- Joins the boat's front arch to the centre box, through a spherical bearing on the box.
- Datum: the bearing's centre, z = 0, with z forward.
- Bearing inner ring: bore 25 mm, z = -10 to 10, end faces 29.3 mm across. It tilts up to 6° with the shaft.
- Behind it is a 38 mm hole, closed at z = -18.
- Arch housing: bore 25 mm, z = 42 to 92. A loose sleeve fills the space between ring and housing.
- A 6 mm lock pin crosses the housing at z = 82. Pulling it must free the arch forward.
- Worst load: 3.2 kN radial, from both bows hitting a wave.
- Salt spray. 25 a year.

The shaft is a short cantilever out of the arch housing. With 3.2 kN at the bearing's centre, the moment at the housing's mouth is 3,200 × 42 = 134 N m. A 25 mm tube with an 18 mm bore then sees 121 MPa, well inside 6061-T6. The bore removes about half the weight of a solid bar.

It is turned from bar to 24.96 mm, so that the arch slides on by hand, and anodised. A head 29 mm across and 3 mm thick sits behind the inner ring. It goes in from the back, cannot be drawn out forward, and has room to tilt in the 38 mm hole.

The 6.1 mm cross hole is near the tip, where there is little bending left. The tip stands 1 mm proud of the housing and has a 1 mm chamfer to lead the arch on.

The model, in CadQuery:

```python
"""Pivot shaft. Along z from the bearing's centre, its head behind."""

import cadquery as cq

PIN_PLAY = 0.04
FOOT_Y = 665
ARCH_T = 3
ARCH_GAP = 44
ARCH_W = ARCH_GAP + 2 * ARCH_T
PIVOT_Y = 732
PIVOT_D = 25
LOCK_Y = 650
LOCK_D = 6
PIVOT_BEARING = (42, 16, 35.5, 20)  # GE 25: outside, outer ring's width, ball, inner ring's width

r, head, tip = (PIVOT_D - PIN_PLAY) / 2, -PIVOT_BEARING[3] / 2, PIVOT_Y - FOOT_Y + ARCH_W / 2 + 1

part = (
    cq.Workplane("XZ")
    .polyline([(9, head - 3), (14.5, head - 3), (14.5, head), (r, head), (r, tip - 1), (r - 1, tip), (9, tip)])
    .close()
    .revolve(360, (0, 0, 0), (0, 1, 0))
)
lock_hole = (
    cq.Workplane("YZ", origin=(0, 0, PIVOT_Y - LOCK_Y))
    .circle((LOCK_D + 0.1) / 2)
    .extrude(PIVOT_D, both=True)
)

result = part.cut(lock_hole)
```
